A floor cleaning robot's hood is held up by two gas struts. This part carries the lower eye of one strut on the side of the steel frame, and the eye turns on it whenever the hood moves.

- Datum: the outer face of the 3 mm frame sheet.
- The steel eye is 8 mm wide with an 8.05 mm bore. Its inner face must stand 15 mm out from the datum, to keep the strut clear of the frame.
- An M5 screw reaches a nut behind the sheet. A washer 15 mm across and 1.2 mm thick goes under its head.
- The strut pushes with 30 N, square to the screw. It pulls with up to 150 N when someone presses the open hood back against the end of its stroke.
- The eye must stay free to turn with the screw fully tight.
- Damp indoor air, several openings a day, no greasing.
- 600 a year.

The screw has to be tight while the eye stays loose, so the bush takes the clamping force itself. It is one turned piece: a collar 14 mm across and 15 mm long that sets the eye's distance, then a journal of 7.96 mm that leaves 0.09 mm of play in the bore. The journal is 8.3 mm long for an 8 mm eye, so the washer seats on its end and 0.3 mm of side play remains.

The strut loads it about 19 mm from the frame: 150 × 19 = 2,850 N·mm at worst. Over the collar's 7 mm radius, about 410 N of screw tension keeps the foot from tipping, which an M5 gives easily. Pressure in the eye is 150 / (8 × 8) = 2.3 MPa.

Brass C360 runs dry against a steel eye, doesn't rust and turns quickly. The 5.5 mm bore clears the screw, and a 0.3 mm chamfer leads the eye on.

The model, in CadQuery:

```python
"""Strut foot bush."""

import cadquery as cq

STRUT_EYE = 8
BUSH_D = 8
BUSH_RUN = 0.3
BUSH_LONG = 15
CLEARANCE = {3: 3.4, 4: 4.5, 5: 5.5, 6: 6.6}


def bush_profile(collar, journal, run=BUSH_RUN):
    """A spacer collar and a journal, bored for an M5 screw that draws a washer onto its end."""
    bore, r, top = CLEARANCE[5] / 2, BUSH_D / 2 - 0.02, collar + journal + run
    return [(bore, 0), (7, 0), (7, collar), (r, collar), (r, top - 0.3), (r - 0.3, top), (bore, top)]


profile = bush_profile(BUSH_LONG, STRUT_EYE)

result = cq.Workplane("XZ").polyline(profile).close().revolve(360, (0, 0, 0), (0, 1, 0))
```
